Design the fixed core of an outrunner motor: it bolts to the arm and carries stator and bearings. Heights are from its mounting face, upward.

- Below: a 2.5 mm plate with 3.2 mm holes on a 25 mm circle, on the diagonals. The plate has air openings between radii 11.5 and 19.5 mm, parted by 9 mm webs on those diagonals.
- Bearings: two 686 (6 x 13 x 5), the lower from 0.5 to 5.5, the upper from 15.5 to 20.5. A spacer, 11 mm across, turns between their inner rings.
- Stator: 17 mm bore, from 6.5 to 20.5. Its windings reach down to 4.5.
- The spinning bell has a 45.4 mm bore and starts at 5.5.

Rotor lift, up to 53 N, pushes the lower inner ring upward; torque peaks at 1.13 N m. Clamping the inner rings must not load the balls. Dusty air, 1,200 a year.

Bearing seats and stator seat must share one axis, so it is a turned piece, with vents and screw holes milled after. 7075 holds the M3 threads in a thin flange.

The bearings go in from opposite ends against solid metal between 5.5 and 15.5 mm. Lift presses the lower outer ring onto its shoulder, so no press fit carries thrust. Each shoulder's height is held to ±0.02 mm, to match the spacer. The bore between them is 11.5 mm, which guides the 11 mm spacer.

Seats are 12.986 mm for a light press. The stem is 16.96 mm, leaving a thin glue line in the stator, with about 2 mm of wall round the bearings. A 20 mm shoulder sets the stator at 6.5 mm.

The flange is 44 mm across and 4 mm thick, 0.5 mm below the windings. A 6 mm screw through the plate engages 3.5 mm and stops short of them. The vents repeat the plate's openings.

The model, in build123d:

```python
"""Motor base."""

import math
from build123d import *

LEAD_IN = 0.3
M3 = 3
BASE_D, BASE_T, BASE_PCD = 44, 4, 25
VENT_IN, VENT_OUT, VENT_WEB, VENT_R = 11.5, 19.5, 9, 2.1
BEARING_D = 13
BEARING_W = 5
BEARING_SEAT = BEARING_D - 0.014  # N7
STEM_D, STEM_BORE, SHOULDER_D = 17, 11.5, 20
STATOR_H = 14
STATOR_Z = 6.5
STATOR_TOP = STATOR_Z + STATOR_H
BEARING_Z = (0.5, STATOR_TOP - BEARING_W)
GLUE_LINE = 0.04


def polar(radius, angle):
    return radius * math.cos(math.radians(angle)), radius * math.sin(math.radians(angle))


def turned(profile):
    """A solid of revolution about z through (radius, z)."""
    with BuildPart() as solid:
        with BuildSketch(Plane.XZ):
            Polygon(*profile, align=None)
        revolve(axis=Axis.Z)
    return solid.part


def spoked(inner, outer, web, count, corner, start=0):
    """The windows of a wheel, between straight spokes."""
    with BuildSketch() as windows:
        Circle(outer)
        Circle(inner, mode=Mode.SUBTRACT)
        with PolarLocations(outer / 2, count, start):
            Rectangle(outer + 1, web, mode=Mode.SUBTRACT)
        fillet(windows.vertices(), corner)
    return windows.sketch


def base_vents():
    return spoked(VENT_IN, VENT_OUT, VENT_WEB, 4, VENT_R, 45)


BASE_SCREWS = [polar(BASE_PCD / 2, 45 + 90 * k) for k in range(4)]  # M3 on a 25 circle

vents, stem, seat, c = base_vents(), (STEM_D - GLUE_LINE) / 2, BEARING_SEAT / 2, LEAD_IN
low, high = BEARING_Z[0] + BEARING_W, BEARING_Z[1]
blank = turned([
    (seat + c, 0), (BASE_D / 2 - c, 0), (BASE_D / 2, c), (BASE_D / 2, BASE_T - c), (BASE_D / 2 - c, BASE_T), (SHOULDER_D / 2, BASE_T), (SHOULDER_D / 2, STATOR_Z),
    (stem, STATOR_Z), (stem, STATOR_TOP - c), (stem - c, STATOR_TOP), (seat + c, STATOR_TOP), (seat, STATOR_TOP - c), (seat, high),
    (STEM_BORE / 2, high), (STEM_BORE / 2, low), (seat, low), (seat, c)])
with BuildPart() as base:
    add(blank)
    extrude(vents, amount=BASE_T, dir=(0, 0, 1), mode=Mode.SUBTRACT)
    with Locations(BASE_SCREWS):
        Hole(M3 / 2)

result = base.part
```
